A servo's underside needs a cover over its circuit board, clamped by the screws that hold the whole body together. Measured in mm from the centre of the servo's bottom face, x toward the cable, it meets the body at z 4.7, where the body is 40.2 x 20.2 with 1.3 walls, rebated inside by 0.5 wide and 0.7 deep over 29.24 along each side and 9.24 at the motor end; four 2 mm screws at x ±17.6, y ±7.6 have heads 3.5 x 1.3 that seat at z 1.3. The 33 x 17 board lies from x -17.8 to 15.2, with its two motor-end corners notched from x -15.3 and y ±5.3 outward to clear the screw posts; it has its underside at z 2.4, with solder ends down to z 1.7, and at the cable end a rubber strain relief with a neck 5 wide and 3.2 high, to be squeezed to 2.8 below the seam, has an inner flange of 8.4 x 3.8 x 0.8; 200,000 covers are needed a year.

The cover is a shallow tray in glass-filled PA6, injection moulded, with the outside in the cavity and the inside in the core. Its 1.3 mm floor leaves 0.4 mm under the solder ends.

The screw heads lie in corner recesses 1.3 mm deep, so they end flush. Solid posts run from there to the seam and carry the clamp force straight into the body.

Tongues 0.44 mm wide and 0.6 high stand in the body's rebates and locate the cover sideways. Four small pads end 0.15 mm below the board: they catch its edges if it is pushed down, but don't load it when the screws are tight.

A notch 5 mm wide starts at z 1.9 and squeezes the strain relief's neck by 0.4 mm. The long edges and ends are bevelled, and a small hood fills the bevel under the notch to keep material there.

CAD program (CadQuery, mm):

```python
"""Bottom cover."""

from math import radians, tan
import cadquery as cq

LENGTH = 40
WIDTH = 20
CORNER = 1.2
DRAFT = 0.5
FLARE = 0.1  # the draft makes the case so much wider a side at the lower seam
LOWER_SEAM = 4.7
SEAM_BREAK = 0.12
BLEND = 0.4
INSIDE_R = 0.3
WALL = 1.3
FIT = 0.06  # play a side at moulded rims and pilots
RIB = 0.9
SCREW_X, SCREW_Y = 17.6, 7.6
POST_R = 2
SCREW_HEAD_H = 1.3
SCREW_CLEAR = 2.2
FLOOR = 1.3
BEVEL_H, BEVEL_W, BEVEL_R = 1.4, 1.5, 0.6
HEAD_RECESS_R = 2.2
DIMPLE_D, DIMPLE_DEPTH = 2.7, 0.8
PANEL_AT, PANEL, PANEL_DEPTH = (-7.4, 6.5), (14, 2.8), 0.15  # sunk field beside one long edge
TONGUE_W, TONGUE_H, TONGUE_SIDE, TONGUE_END = 0.5, 0.6, 29, 9  # stepped rim of the lower seam
SEAT = 21.7
BOARD_RIB_X, BOARD_RIB_OVER, BOARD_PLAY = (2.5, 13), 0.6, 0.15
MOTOR_L = 18
BOARD_W = 17
BOARD_T = 0.8
MOTOR_GAP = 0.5  # air between the can and the board
BOARD_TOP = SEAT - MOTOR_L - MOTOR_GAP
BOARD_Z = BOARD_TOP - BOARD_T
RELIEF_NECK = (5, 2.8)
CABLE_Z = LOWER_SEAM - RELIEF_NECK[1] / 2
RELIEF_INNER = (8.4, 3.8)
RELIEF_INNER_T = 0.8
HALF_L, HALF_W = LENGTH / 2 + FLARE, WIDTH / 2 + FLARE
SCREWS = [(sx * SCREW_X, sy * SCREW_Y) for sx in (-1, 1) for sy in (-1, 1)]
SIDES = (-1, 1)


def lean(height):
    """How far a drafted wall leans over that height."""
    return height * tan(radians(DRAFT))


def drafted(plan, root, tip, angle=DRAFT):
    """A sketch extruded from one height to another, narrowing toward its tip by the draft angle."""
    return cq.Workplane("XY", origin=(0, 0, root)).placeSketch(plan).extrude(tip - root, taper=angle)


def peg(diameter, root, tip):
    """A drafted round boss or core pin from its root to its tip."""
    r = diameter / 2
    return (
        cq.Workplane("XZ")
        .polyline([(0, root), (r, root), (r - lean(abs(tip - root)), tip), (0, tip)])
        .close()
        .revolve(360, (0, 0, 0), (0, 1, 0))
    )


def corner_blocks(radius):
    """The four corners in plan, each rounded about its screw."""
    return (
        cq.Sketch()
        .rarray(2 * (SCREW_X + radius), 2 * (SCREW_Y + radius), 2, 2)
        .rect(4 * radius, 4 * radius)
        .reset()
        .vertices()
        .fillet(radius)
        .reset()
    )


def between_posts(length, width, post, corner=BLEND):
    """The inside of the case in plan: a rectangle less the four screw posts."""
    return (
        cq.Sketch()
        .rect(length, width)
        .rarray(2 * (SCREW_X + post), 2 * (SCREW_Y + post), 2, 2)
        .rect(4 * post, 4 * post, mode="s")
        .reset()
        .vertices(cq.selectors.BoxSelector((-SCREW_X, -SCREW_Y, -1), (SCREW_X, SCREW_Y, 1)))
        .fillet(post)
        .reset()
        .vertices(">X or <X or >Y or <Y")
        .fillet(corner)
        .reset()
    )


def case_outline(flare=0.0):
    return cq.Sketch().rect(LENGTH + 2 * flare, WIDTH + 2 * flare).vertices().fillet(CORNER).reset()


def rib(length, width, root, tip):
    return drafted(cq.Sketch().rect(length, width), root, tip)


inside = 2 * (HALF_L - WALL), 2 * (HALF_W - WALL)
cover = drafted(case_outline(FLARE), LOWER_SEAM, 0).faces(">Z").edges().chamfer(SEAM_BREAK)

# Bevels along both long sides of the bottom face
bevelled = (
    cq.Sketch()
    .polygon([
        (BEVEL_W - HALF_W, 0), (HALF_W - BEVEL_W, 0), (HALF_W, BEVEL_H), (HALF_W, LOWER_SEAM),
        (-HALF_W, LOWER_SEAM), (-HALF_W, BEVEL_H), (BEVEL_W - HALF_W, 0),
    ])
    .vertices("<Y")
    .fillet(BEVEL_R)
    .reset()
)
cover = cover.intersect(cq.Workplane("YZ").placeSketch(bevelled).extrude(LENGTH, both=True))

# Hollow, with a ledge that follows the bevel and the head recesses
ledge = SCREW_HEAD_H + RIB
cover = cover.cut(drafted(between_posts(*inside, POST_R), LOWER_SEAM, ledge))
lower_room = between_posts(inside[0] - WALL / 2, inside[1] - WALL / 2, HEAD_RECESS_R + RIB)
cover = cover.cut(drafted(lower_room, ledge, FLOOR, 5).faces("<Z").edges().fillet(INSIDE_R))
cover = (
    cover.union(peg(DIMPLE_D + 2 * RIB, FLOOR, DIMPLE_DEPTH + RIB))
    .edges("%CIRCLE")
    .filter(lambda e: abs(2 * e.radius() - DIMPLE_D - 2 * RIB) < 0.1 and abs(e.Center().z - FLOOR) < 0.01)
    .fillet(INSIDE_R)
)
cover = cover.cut(peg(DIMPLE_D, 0, DIMPLE_DEPTH))
cover = cover.cut(
    cq.Workplane("XY").box(*PANEL, PANEL_DEPTH, centered=(True, True, False)).translate((*PANEL_AT, 0))
)

# Recesses for the screw heads, and the holes
cover = cover.cut(drafted(corner_blocks(HEAD_RECESS_R), 0, SCREW_HEAD_H, 5))
for x, y in SCREWS:
    cover = cover.cut(peg(SCREW_CLEAR + FIT, LOWER_SEAM, SCREW_HEAD_H).translate((x, y, 0)))

# Tongues of the stepped rim
tongues = (
    cq.Workplane("XY", origin=(0, 0, LOWER_SEAM))
    .pushPoints([(0, s * (inside[1] + TONGUE_W - FIT) / 2) for s in SIDES])
    .rect(TONGUE_SIDE, TONGUE_W - FIT)
    .pushPoints([(-(inside[0] + TONGUE_W - FIT) / 2, 0)])
    .rect(TONGUE_W - FIT, TONGUE_END)
    .extrude(TONGUE_H, taper=5)
)
cover = cover.union(tongues)

# Pads under the board's edges
pad = rib(RIB, BOARD_RIB_OVER + 0.6, FLOOR, BOARD_Z - BOARD_PLAY)
for x in BOARD_RIB_X:
    for s in SIDES:
        cover = cover.union(pad.translate((x, s * (BOARD_W / 2 - BOARD_RIB_OVER / 2 + 0.3), 0)))

# Notch for the strain relief's neck, and room for its inner flange
cover = cover.cut(
    cq.Workplane("XY")
    .box(2 * WALL, RELIEF_NECK[0], LOWER_SEAM, centered=(True, True, False))
    .translate((HALF_L - WALL / 2, 0, CABLE_Z - RELIEF_NECK[1] / 2))
)
cover = cover.cut(
    cq.Workplane("XY")
    .box(2 * RELIEF_INNER_T, RELIEF_INNER[0] + 4 * FIT, LOWER_SEAM, centered=(True, True, False))
    .translate((HALF_L - WALL - FIT - RELIEF_INNER_T, 0, FLOOR))
)

result = cover
```
